Behind each leg of a back-support suit, an elastic band pulls up on a thigh cuff. The wearer must be able to set how hard it pulls, and to let it off.

- Above: a ladder lock on the band, with a 4 mm bar for 25 mm webbing. The slot over the bar is 26.5 mm wide and 7 mm high, and the band fills 2 mm of that height.
- Below: a snap hook with a 3 mm wire eye for the same webbing, about 190 mm from the lock's bar when the wearer stands.
- It must let out by at least 250 mm, and be tightened by one gloved hand reaching back.
- It must never slip out of the lock by accident.
- Pull: up to 180 N in a squat.
- Rain, dirt, -10 to 40 °C.
- 400 a year, two to a suit.

Plain 25 mm webbing, 1.5 mm thick, fits both fittings and holds in the lock by its own friction. At 180 N it sees 5 N/mm², so handling and grip decide the width, not strength.

The lower end is turned round the hook's eye and sewn back on itself with a 14 mm lap. The strap then rises 190 mm to the lock, turns round its bar, and hangs down as a tail of about 350 mm. That covers the 250 mm of let-out and still leaves something to hold.

The tail's end is folded over four times and sewn through, 20 mm long and five layers or 7.5 mm thick. It gives a glove a grip, and it keeps the strap in the lock, where the slot leaves only 5 mm beside the band. A small sewn eye would give a grip too, but it presses flat to 3 mm, so a strap let right out would slip off. As the folded end doesn't pass the lock, it is sewn first; the other end is then threaded through the lock and round the hook's eye, and sewn last. In all, some 660 mm of webbing goes into each strap, cut and sealed by laser.

CAD program (build123d, mm):

```python
"""Rear strap, as worn by a standing wearer: x is forward, z up from the floor. The lock's bar lies at x = -186, z = 839."""

import math
from collections import namedtuple
from build123d import *

RIGHT, LEFT = SIDES = (-1, 1)
WEB = 1.5
NARROW = 25
PLY = WEB + 0.1  # from one layer of a strap to the next
PIVOT_X, PIVOT_Z, LEAN = -200, 1120, 10
CLEVIS_Z = -30
BAR_X = -35
BAR_Z = CLEVIS_Z
HIP_BAND_SPAN = 238
LOCK_BAR = 4
LOCK_SPAN = 11
WIRE = 3
HOOK_LENGTH = 45
RING_REACH = 20
ON_BAR, ON_WIRE = (LOCK_BAR + PLY) / 2, (WIRE + PLY) / 2  # the middle of a strap that goes round them
RING_AT, RING_SLANT, HOOK_SLANT = (-85, 614), 68, 40
REAR_TAIL_BOW, REAR_TAIL_END = (-476, 746, 300), (-208, 490)
TAIL_STOP = 20  # length of the tail's folded end, whose five layers are too thick for the lock's slot


def sin(degrees):
    return math.sin(math.radians(degrees))


def cos(degrees):
    return math.cos(math.radians(degrees))


def tan(degrees):
    return math.tan(math.radians(degrees))


Step = namedtuple("Step", "place length angle radius skew")


class Band:
    """A strip of even thickness, run out in straights and folds from a plane: x along it, y across, z its face."""

    def __init__(self, start, width=NARROW, thick=WEB, edges=None):
        """edges, if the width varies: gives both edges' y at a point of the strip's middle."""
        self.start, self.end, self.steps = start, start.location, []
        self.width, self.thick, self.edges = width, thick, edges

    @property
    def length(self):
        return sum(step.length for step in self.steps)

    @staticmethod
    def hinge(step):
        return Axis((0, 0, math.copysign(step.radius, step.angle)), (sin(step.skew), -cos(step.skew), 0))

    def along(self, step, share):
        """The place part of the way through a step."""
        if not step.angle:
            return step.place * Pos(step.length * share, 0, 0)
        hinge = self.hinge(step)
        creep = hinge.direction * step.length * sin(step.skew) * share
        return step.place * Pos(hinge.position + creep) * Location((0, 0, 0), tuple(hinge.direction), step.angle * share) * Pos(-hinge.position)

    def at(self, distance):
        for step in self.steps:
            if distance <= step.length or step is self.steps[-1]:
                return self.along(step, distance / step.length)
            distance -= step.length

    def run(self, length):
        if self.steps and not self.steps[-1].angle:
            last = self.steps.pop()
            self.end, length = last.place, last.length + length
        self.steps.append(Step(self.end, length, 0, 0, 0))
        self.end = self.along(self.steps[-1], 1)
        return self

    def run_to(self, z):
        return self.run((z - self.end.position.Z) / Plane(self.end).x_dir.Z)

    def fold(self, angle, radius, skew=0):
        """Toward the face if the angle is positive; the radius is that of the strip's middle."""
        self.steps.append(Step(self.end, radius * math.radians(abs(angle)) / cos(skew), angle, radius, skew))
        self.end = self.along(self.steps[-1], 1)
        return self

    def onto(self, point, normal, radius):
        """Runs on to the plane through point, and folds to lie in it."""
        here, normal = Plane(self.end), Vector(normal)
        x, y, z = (normal.dot(way) for way in (here.x_dir, here.y_dir, here.z_dir))
        skew = round(math.degrees(math.atan(y / x)), 6)
        angle = math.degrees(math.atan2(-x / cos(skew), z))
        return self.run((Vector(point) - here.origin).dot(normal) / x - radius * tan(abs(angle) / 2) / cos(skew)).fold(angle, radius, skew)

    def eye(self, radius, lap=14, closing=20, ease=6):
        """Round a bar and back onto itself, where it is sewn; the radius has the fold's sign."""
        way, radius = math.copysign(1, radius), abs(radius)
        slope = (radius * (1 + cos(closing)) - ease * (1 - cos(closing)) - PLY) / sin(closing)
        return self.fold(way * (180 + closing), radius).run(slope).fold(-way * closing, ease).run(lap)

    def follow(self, steps, hand=1):
        for step in steps:
            self.fold(step.angle, step.radius, hand * step.skew) if step.angle else self.run(step.length)
        return self

    def turned(self):
        """The same strip, run out from its other end."""
        return Band(Plane(self.end * Rot(0, 0, 180)), self.width, self.thick, self.edges).follow(self.steps[::-1])

    def on(self, side):
        """As drawn on the left; mirrored on the right."""
        if side == LEFT:
            return self

        def flip(v):
            return Vector(v.X, -v.Y, v.Z)

        edges = self.edges and (lambda point: [-y for y in self.edges(flip(point))[::-1]])
        return Band(Plane(flip(self.start.origin), flip(self.start.x_dir), flip(self.start.z_dir)), self.width, self.thick, edges).follow(self.steps, -1)

    def path(self):
        """The line along its middle."""
        with BuildLine(mode=Mode.PRIVATE) as line:
            for step in self.steps:
                points = [self.along(step, share).position for share in (0, 0.5, 1)]
                ThreePointArc(points) if step.angle else Line(points[0], points[2])
        return line.wire()

    def span(self, place):
        return self.edges(place.position) if self.edges else (-self.width / 2, self.width / 2)

    def section(self, place, skew):
        (low, high), z = self.span(place), self.thick / 2
        return Face(Wire.make_polygon([(-y * tan(skew), y, h) for y, h in ((low, -z), (high, -z), (high, z), (low, z))])).moved(place)

    def solid(self):
        skews = [0, *(step.skew for step in self.steps), 0]
        with BuildPart() as strip:
            for step, before, after in zip(self.steps, skews, skews[2:]):
                count = max(math.ceil(step.length / 10), math.ceil(abs(step.angle) / 15), 3)
                spans = [self.span(self.along(step, k / (3 * count))) for k in range(3 * count + 1)]
                even = all(math.dist(span, spans[0]) < 1e-3 for span in spans)
                if not step.angle:
                    with BuildSketch(Plane(step.place)):
                        with BuildLine():
                            for edge in zip(*spans):
                                start, end = -edge[0] * tan(before), step.length - edge[-1] * tan(after)
                                points = [(start + (end - start) * k / (3 * count), y) for k, y in enumerate(edge)]
                                Line(points[0], points[-1]) if even else Spline(points)
                            for x, span, skew in ((0, spans[0], before), (step.length, spans[-1], after)):
                                Line([(x - y * tan(skew), y) for y in span])
                        make_face()
                    extrude(amount=self.thick / 2, both=True)
                elif even and not step.skew:
                    hinge = self.hinge(step).located(step.place)
                    revolve(self.section(step.place, 0), hinge if step.angle > 0 else -hinge, abs(step.angle))
                else:
                    loft([self.section(self.along(step, k / count), step.skew) for k in range(count + 1)])
        return strip.part


def around(plane, rollers, width=NARROW, thick=WEB):
    """A band drawn taut from roller to roller (x, y, radius) of a plane. It turns left round a positive radius; a point has none."""
    rollers, band, heading = [(*roller, 0)[:3] for roller in rollers], None, 0
    for (x0, y0, r0), (x1, y1, r1) in zip(rollers, rollers[1:]):
        apart = math.hypot(x1 - x0, y1 - y0)
        onward = math.degrees(math.atan2(y1 - y0, x1 - x0) - math.asin((r1 - r0) / apart))
        if band:
            way = math.copysign(1, r0)
            band.fold(way * (way * (onward - heading) % 360), abs(r0))
        else:
            start = plane.location * Pos(x0, y0) * Rot(0, 0, onward) * Pos(0, -r0) * Rot(-90, 0, 0)
            band = Band(Plane(start), width, thick)
        band.run(math.sqrt(apart**2 - (r1 - r0) ** 2))
        heading = onward
    return band


BACK = Pos(PIVOT_X, 0, PIVOT_Z) * Rot(0, -LEAN, 0)
REAR_LOCK = Pos(BAR_X, 0, BAR_Z - HIP_BAND_SPAN - LOCK_SPAN) * Rot(0, 0, 180)
RING = Pos(RING_AT[0], 0, RING_AT[1]) * Rot(0, -RING_SLANT, 0)
REAR_HOOK = Pos((RING * Pos(0, 0, RING_REACH)).position) * Rot(0, -HOOK_SLANT, 0) * Pos(0, 0, -WIRE / 2 - 0.05)


def side_view(place, radius):
    return place.position.X, place.position.Z, radius


def rear_strap():
    """From its tail through the ladder lock, and down to the snap hook."""
    rollers = [REAR_TAIL_END, REAR_TAIL_BOW, side_view(BACK * REAR_LOCK, -ON_BAR), side_view(REAR_HOOK * Pos(0, 0, HOOK_LENGTH), -ON_WIRE)]
    strap = around(Plane.XZ, rollers).eye(-ON_WIRE).turned()
    for way in (1, -1, 1, -1):
        strap.fold(way * 180, PLY / 2).run(TAIL_STOP - PLY - WEB)
    return strap


result = rear_strap().solid()
```
